Between the pan and tilt servos of a small camera head we need a neck. Datum: centre of the pan servo's horn face, z up, y astern, x left.

Below: the horn is 22 mm in diameter, with four M2 threads, 4.6 deep, on a 16 mm circle; with the head straight ahead they lie on the x and y axes. The servo's case lies 2 mm under the horn face and stands still.

Above: the tilt servo stands tail down, centred on the pan axis. Its tail is 32 mm wide across x, and 38 from 5.5 mm above its end. On both sides it holds M2 nuts at y = ±8, 2.5 mm above its end.

That servo's 2 mm lead has to be held by a 2.5 mm cable tie at x = 17, y = 24.5, at least 9 mm up, so that its loop clears the pan servo.

Either servo can stall at 1.5 N m. The tilt axis lies 38.5 mm above the tail's end, and the camera 52 mm above that axis. The head should stand low. 30 a year, indoors.

I make it a shallow channel in PETG: a 4 mm base on the horn and two ears beside the servo's tail. It is printed solid, lying on its front, so that the ears bend along the layers.

A pan stall puts 1,500 / (4 × 8) = 47 N on each horn screw. Their holes are drilled to 2.1 mm so that all four shanks bear, at 47 / (2 × 1.8) = 13 MPa. The heads sink 2.2 mm into the base, so the tilt servo stands flat above them. Below, a ridge round three quarters of the horn's rim centres the neck. It is 1.2 mm high and keeps 0.8 mm off the case.

The ears are 2.35 mm thick and 5.3 high, ending below the servo's wider part, with 0.15 mm of play. A head that is stopped at its camera stalls the tilt servo with a push of 1,500 / 52 = 29 N. The ears' screws lie 36 mm below the tilt axis, so they take 1,500 + 29 × 36 = 2,540 N mm. That is 2,540 / 16 / 2 = 79 N a screw, or 79 / (2 × 2.35) = 17 MPa in the ear, where PETG bears about 45.

The left ear runs on astern as a thin fin with a window for the tie, braced by a flat web, and its top edge carries the lead 9.3 mm up.

The part in build123d (millimetres):

```python
"""Neck bracket. Stands on the pan horn, grips the tail of the tilt servo and carries that servo's lead."""

import math
from build123d import *

SIDES = (-1, 1)
CUT = Mode.SUBTRACT
M2_HOLE = 2.4
SEAT_PLAY = 0.15  # a side, round a servo case
LEAD_IN = 0.5  # chamfer inside the ears' mouth; the fin's corner has twice as much
SERVO_T = 32
SERVO_TAIL = 38.5
SERVO_PITCH = 8
SERVO_END_HOLES = [(s * SERVO_PITCH, -36) for s in SIDES]
SERVO_FACE = SERVO_T / 2
HORN_D = 22
HORN_PCD = 16
HORN_HOLES = [(HORN_PCD / 2, 0), (0, HORN_PCD / 2), (-HORN_PCD / 2, 0), (0, -HORN_PCD / 2)]
CHEEK_T, CHEEK_EYE = 3, 8
HORN_SINK_D, HORN_GRIP = 4.4, 1.8  # the horn screws' heads are sunk, and clamp so much
HORN_HOLE = 2.1  # drilled in a jig, so that the screws' shanks key the link to its horn
CRADLE_H, CRADLE_W, CRADLE_EASE = 1.2, 1.8, 0.3  # a ridge that stops and centres the horn's rim
TIE_BAR, TIE_WINDOW, TIE_LUG_END = (2.35, 2.5), (3.2, 2), 4.5  # a tie goes through the window and round bar and lead
NECK_W, NECK_L, NECK_T, NECK_EAR_H, NECK_CORNER = 37, 25, 4, 5.3, 3
NECK_TIE_Y, NECK_WEB_W, NECK_WEB_T = 24.5, 12, 3  # behind the pan axis, on a webbed fin that carries the tilt servo's lead high over the pan servo


def rect(u0, u1, v0, v1, mode=Mode.ADD):
    """A rectangle by its limits, in the open sketch."""
    with Locations(((u0 + u1) / 2, (v0 + v1) / 2)):
        Rectangle(abs(u1 - u0), abs(v1 - v0), mode=mode)


def discs(centres, d, mode=Mode.ADD):
    """Circles of one diameter, in the open sketch."""
    with Locations(*centres):
        Circle(d / 2, mode=mode)


def outline(*corners, mode=Mode.ADD):
    Polygon(*corners, align=None, mode=mode)


def level(z):
    """Sketch plane in x and y; it extrudes upward."""
    return Plane.XY.offset(z)


def flank(x):
    """Sketch plane in y and z; it extrudes toward +x."""
    return Plane.YZ.offset(x)


def front(y):
    """Sketch plane in x and z; it extrudes toward -y."""
    return Plane.XZ.offset(-y)


NECK_LUG = Plane(((NECK_W - TIE_BAR[0]) / 2, NECK_TIE_Y, NECK_T + NECK_EAR_H), (0, 1, 0), (1, 0, 0))  # the fin's own plane: its x runs astern, along the lead, which lies on the edge at its y = 0
NECK_HORN = level(NECK_T)


def tie_window():
    """In a lug's open sketch."""
    rect(-TIE_WINDOW[0] / 2, TIE_WINDOW[0] / 2, -TIE_BAR[1] - TIE_WINDOW[1], -TIE_BAR[1], CUT)


def radial(face, angle):
    """Sketch plane through the horn's axis: outward from the axis at that angle, and along the face's normal."""
    return Plane(face.location * Rot(0, 0, angle) * Rot(90, 0, 0))


def horn_seat(outer_face, cradle, thickness=CHEEK_T):
    """Four sunk screw holes round an eye, in a plate that lies on a horn; that plane's normal points outward. Between two angles a cradle takes the horn's rim."""
    rim, tip = HORN_D / 2 + SEAT_PLAY, -thickness - CRADLE_H
    with BuildSketch(radial(outer_face, cradle[0])) as ridge:
        outline((rim, -thickness), (rim, tip + CRADLE_EASE), (rim + CRADLE_EASE, tip), (rim + CRADLE_W - 2 * CRADLE_EASE, tip), (rim + CRADLE_W, -thickness))
    revolve(ridge.sketch.faces(), Axis(outer_face.origin, outer_face.z_dir), cradle[1] - cradle[0])
    with Locations(outer_face):
        Cylinder(CHEEK_EYE / 2, thickness, align=(Align.CENTER, Align.CENTER, Align.MAX), mode=CUT)
        with Locations(*HORN_HOLES):
            CounterBoreHole(HORN_HOLE / 2, HORN_SINK_D / 2, thickness - HORN_GRIP, thickness)


def tie_lug(plane, back, depth):
    """A thin plate with a window for a cable tie, from x = back to past the window."""
    with BuildSketch(plane) as lug:
        rect(back, -math.copysign(TIE_LUG_END, back), -depth, 0)
        chamfer(lug.vertices().sort_by_distance((-back, 0))[0], 2 * LEAD_IN)
        tie_window()
    extrude(lug.sketch, amount=TIE_BAR[0] / 2, both=True)


gap, hole_z, top = SERVO_FACE + SEAT_PLAY, NECK_T + SERVO_TAIL + SERVO_END_HOLES[0][1], NECK_T + NECK_EAR_H
with BuildPart() as neck:
    with BuildSketch(front(0)) as section:
        rect(-NECK_W / 2, NECK_W / 2, 0, top)
        fillet(section.vertices().group_by(Axis.Y)[0], NECK_CORNER)
        rect(-gap, gap, NECK_T, top, CUT)
        chamfer(section.vertices().group_by(Axis.Y)[-1].sort_by(Axis.X)[1:3], LEAD_IN)
    extrude(amount=NECK_L / 2, both=True)
    with BuildSketch(flank(0)):
        discs([(y, hole_z) for y, _ in SERVO_END_HOLES], M2_HOLE)
    extrude(amount=NECK_W / 2, both=True, mode=CUT)
    tie_lug(NECK_LUG, NECK_L / 2 - NECK_TIE_Y, top - NECK_CORNER)
    with BuildSketch(level(NECK_T)):  # its web
        x, end = NECK_LUG.origin.X, NECK_TIE_Y + TIE_LUG_END
        outline((x - NECK_WEB_W, NECK_L / 2), (x, NECK_L / 2), (x, end), (x - TIE_BAR[0], end))
    extrude(amount=-NECK_WEB_T)
    horn_seat(NECK_HORN, (-225, 45), NECK_T)
    split(bisect_by=front(-NECK_L / 2), keep=Keep.BOTTOM)

result = neck.part
```
